This part joins a starter clutch to the engine shaft and carries a cushioned sprocket; heights run up from its joint with the clutch's outer race, whose 91 mm lip rises 2 mm round it and whose six M6 screws on an 80 mm circle reach up 6.5 mm. Sprags below the joint run on a 58.66 mm track in oil that must drain, their 51.5 mm cage rises to 4.05 mm, a 39 mm thrust washer to 5.3 mm, and the shaft is 25 mm up to 40 mm, then splined to DIN 5480 23 × 1 × 30 × 22. The sprocket's 60 mm mouth spans 14 to 20.5 mm and its 28 mm bore 48 to 55 mm, with four vanes hanging from 47 mm and eight rubber blocks 27.5 mm high between, in a pocket that narrows from 56.9 mm across at 20.5 mm to 52.2 mm at 47 mm; it passes 75 N m, cranking peaks reach 100 N m, and 20,000 are needed yearly.

Vanes, hub and flange come from one 16MnCr5 forging, with 5° of draft and round roots. Four vanes, 9 mm thick at the foot, rise from a floor at 19 mm, which leaves the blocks 28 mm of height.

The bore is open right through for the broach. Only its lower end, up to 17 mm, is 25 mm wide and centres on the shaft; above that it is relieved to 26 mm. The spline is 18.5 mm long and sees about 18 MPa on its flanks at 75 N m.

The sprocket runs on a 59.9 mm pilot and a 27.95 mm hub, under a circlip groove at 55.2 mm.

Below, a 52 mm recess guides the cage and a 40 mm seat takes the washer. Three drains, 30 mm wide and 4 mm high, start at the sprags' outer track and open above the race's lip. Carburising leaves out the flange's rim, so the threads stay soft.

CAD program (CadQuery, mm):

```python
"""Coupling."""

from math import acos, cos, degrees, pi, radians, sin, tan
import cadquery as cq

EDGE = 0.5                                          # chamfers and inside corners of turned faces
DRAFT, TIP_R, WALL_R, ROOT_R = 5, 1.5, 2.5, 2       # forged faces
SHAFT_D = 25
GUIDE_D = 52
LIP_PLAY = 0.02
SCREW_N = 6
SCREW_PCD = 80
SCREW_D = 6
FLANGE_D, FLANGE_RIM_H, FLANGE_FLAT_D, FLANGE_H = 91, 5.5, 74, 8
STEP_D, STEP_H, SINK_D = 66, 11, 8
DRAIN_N, DRAIN_W, DRAIN_H, DRAIN_R, DRAIN_PHASE = 3, 30, 4, 2, 30   # oil drains
DRAIN_START_D = 57                                  # they take the oil only from the outer track
RECESS_H, THRUST_D, THRUST_H = 4.3, 40, 5.3         # room for the cage, and the washer's hard seat
CENTRING_H, RELIEF_D, RELIEF_RAMP = 17, 26, 1.5     # only the bore's lower end is centred on the shaft
PILOT_D, PILOT_PLAY, FLOOR_H = 60, 0.1, 19          # carries the sprocket's mouth
SHOULDER_D, SHOULDER_H = 33, 48                     # carries the sprocket's top
HUB_D, HUB_PLAY, HUB_H, HUB_R = 28, 0.05, 59.5, 1.5
SPLINE_TEETH = dict(module=1, teeth=22, pressure_angle=30, shift=-0.05, backlash=-0.06)
SPLINE_D, SPLINE_BORE, SPLINE_L = 23, 21, 18.5
GROOVE_D = 26.6
GROOVE_W = 1.6
CUP_H = 40.5
PAD_H = 0.5
POCKET_D = 58
POCKET_H = 33
SEAT_H = 34
END_FLOAT = 0.2
VANE_N, VANE_T, VANE_H, VANE_R, VANE_CLEAR = 4, 9, 25.5, 2, 1.2
GROOVE_H = SHOULDER_H - SEAT_H + CUP_H + PAD_H + END_FLOAT
CHAMBER_H = SHOULDER_H - SEAT_H + POCKET_H - FLOOR_H
SLOPE = tan(radians(DRAFT))
HUB_FOOT_R = SHOULDER_D / 2 + (SHOULDER_H - FLOOR_H) * SLOPE
WALL_FOOT_R = POCKET_D / 2 - (POCKET_H - CHAMBER_H) * SLOPE


def polar(r, angle):
    return r * cos(radians(angle)), r * sin(radians(angle))


def section(*corners):
    """Half section of a round piece; a corner is (diameter, height) or (diameter, height, fillet radius)."""
    outline = cq.Wire.makePolygon([cq.Vector(d / 2, z, 0) for d, z, *_ in corners], close=True)
    half = cq.Sketch().face(outline)
    for d, z, *radius in corners:
        if radius:
            half = half.vertices(cq.selectors.NearestToPointSelector((d / 2, z, 0))).fillet(radius[0]).reset()
    return cq.Workplane("XZ").placeSketch(half)


def rims(piece, *places):
    """The circular edges at each (diameter, height)."""
    return piece.edges("%CIRCLE").filter(
        lambda e: any(abs(2 * e.radius() - d) < 1e-3 and abs(e.Center().z - z) < 1e-3 for d, z in places))


def flank(r, module, teeth, pressure_angle, shift, backlash):
    """Half the angle, in degrees, that an involute tooth takes up at radius r."""
    alpha, pitch_r = radians(pressure_angle), module * teeth / 2
    thickness = module * (pi / 2 + 2 * shift * tan(alpha)) - backlash
    phi = acos(min(pitch_r * cos(alpha) / r, 1))
    return degrees(thickness / (2 * pitch_r) + tan(alpha) - alpha - tan(phi) + phi)


def spaces(count, side, height):
    """A ring of tooth spaces with a tooth on +X; side holds three points of one flank, from the inside outward."""
    inner, middle, outer = side
    space = (
        cq.Workplane()
        .moveTo(*inner)
        .threePointArc(middle, outer)
        .lineTo(outer[0], -outer[1])
        .threePointArc((middle[0], -middle[1]), (inner[0], -inner[1]))
        .close()
        .extrude(height)
        .val()
    )
    return cq.Workplane().polarArray(0, 180 / count, 360, count).eachpoint(lambda loc: space.moved(loc))


def spline_spaces():
    side = [polar(d / 2, flank(d / 2, **SPLINE_TEETH)) for d in (SPLINE_BORE - EDGE, (SPLINE_BORE + SPLINE_D) / 2, SPLINE_D)]
    return spaces(SPLINE_TEETH["teeth"], side, HUB_H)


def vanes(inner_r, outer_r):
    """A ring of forged vanes that stand on z = 0, between the X and Y axes."""
    return (
        cq.Workplane()
        .polarArray((inner_r + outer_r) / 2, 180 / VANE_N, 360, VANE_N)
        .rect(outer_r - inner_r, VANE_T)
        .extrude(VANE_H, taper=DRAFT)
        .edges("not #Z").fillet(VANE_R)
        .faces(">Z").edges().fillet(TIP_R)
    )


def vaned_hub():
    """The coupling's forged middle: tapered hub and vanes on the pilot's floor."""
    hub = (
        cq.Workplane(obj=cq.Solid.makeCone(HUB_FOOT_R, SHOULDER_D / 2, SHOULDER_H - FLOOR_H))
        .union(vanes(HUB_FOOT_R - VANE_T, WALL_FOOT_R - VANE_CLEAR))
    )
    # where the vanes meet the taper
    hub = hub.faces("%CONE").edges("not (<Z or >Z or %LINE)").fillet(WALL_R)
    hub = hub.union(cq.Workplane().circle((PILOT_D - PILOT_PLAY) / 2).extrude(-(FLOOR_H - STEP_H)))
    floor = hub.faces("|Z").faces("<Z[-2]").val()
    hub = hub.newObject(floor.innerWires()[0].Edges()).fillet(ROOT_R)
    return hub.translate((0, 0, FLOOR_H))


rim_d, pilot_d, hub_d = FLANGE_D - LIP_PLAY, PILOT_D - PILOT_PLAY, HUB_D - HUB_PLAY
drain = (
    cq.Workplane()
    .center(DRAIN_START_D / 2 + DRAIN_W, 0)
    .slot2D(2 * DRAIN_W, DRAIN_W)
    .extrude(DRAIN_H)
    .faces(">Z").edges().fillet(DRAIN_R)
    .val()
)
drains = cq.Workplane().polarArray(0, DRAIN_PHASE, 360, DRAIN_N).eachpoint(lambda loc: drain.moved(loc))

coupling = section(
    (0, THRUST_H), (THRUST_D, THRUST_H, EDGE), (THRUST_D, RECESS_H), (GUIDE_D, RECESS_H, EDGE),
    (GUIDE_D, 0), (rim_d, 0), (rim_d, FLANGE_RIM_H, EDGE), (FLANGE_FLAT_D, FLANGE_H),
    (STEP_D, FLANGE_H, EDGE), (pilot_d, STEP_H), (0, STEP_H),
).revolve()
coupling = coupling.union(vaned_hub())
coupling = coupling.union(section(
    (0, SHOULDER_H), (hub_d, SHOULDER_H), (hub_d, GROOVE_H), (GROOVE_D, GROOVE_H),
    (GROOVE_D, GROOVE_H + GROOVE_W), (hub_d, GROOVE_H + GROOVE_W), (hub_d, HUB_H, HUB_R), (0, HUB_H),
).revolve())
coupling = rims(coupling, (hub_d, SHOULDER_H)).fillet(EDGE)
coupling = coupling.cut(section(
    (0, 0), (SHAFT_D, 0), (SHAFT_D, CENTRING_H), (RELIEF_D, CENTRING_H + RELIEF_RAMP),
    (RELIEF_D, HUB_H - SPLINE_L, EDGE), (SPLINE_BORE, HUB_H - SPLINE_L), (SPLINE_BORE, HUB_H), (0, HUB_H),
).revolve())
coupling = rims(
    coupling, (SPLINE_BORE, HUB_H), (SHAFT_D, THRUST_H), (GUIDE_D, 0), (pilot_d, FLOOR_H), (rim_d, 0)
).chamfer(EDGE)
coupling = coupling.cut(spline_spaces())
coupling = (
    coupling.copyWorkplane(cq.Workplane(origin=(0, 0, FLANGE_H)))
    .polarArray(SCREW_PCD / 2, 0, 360, SCREW_N)
    .cskHole(SCREW_D, SINK_D, 90)
)
coupling = coupling.cut(drains)

result = coupling
```
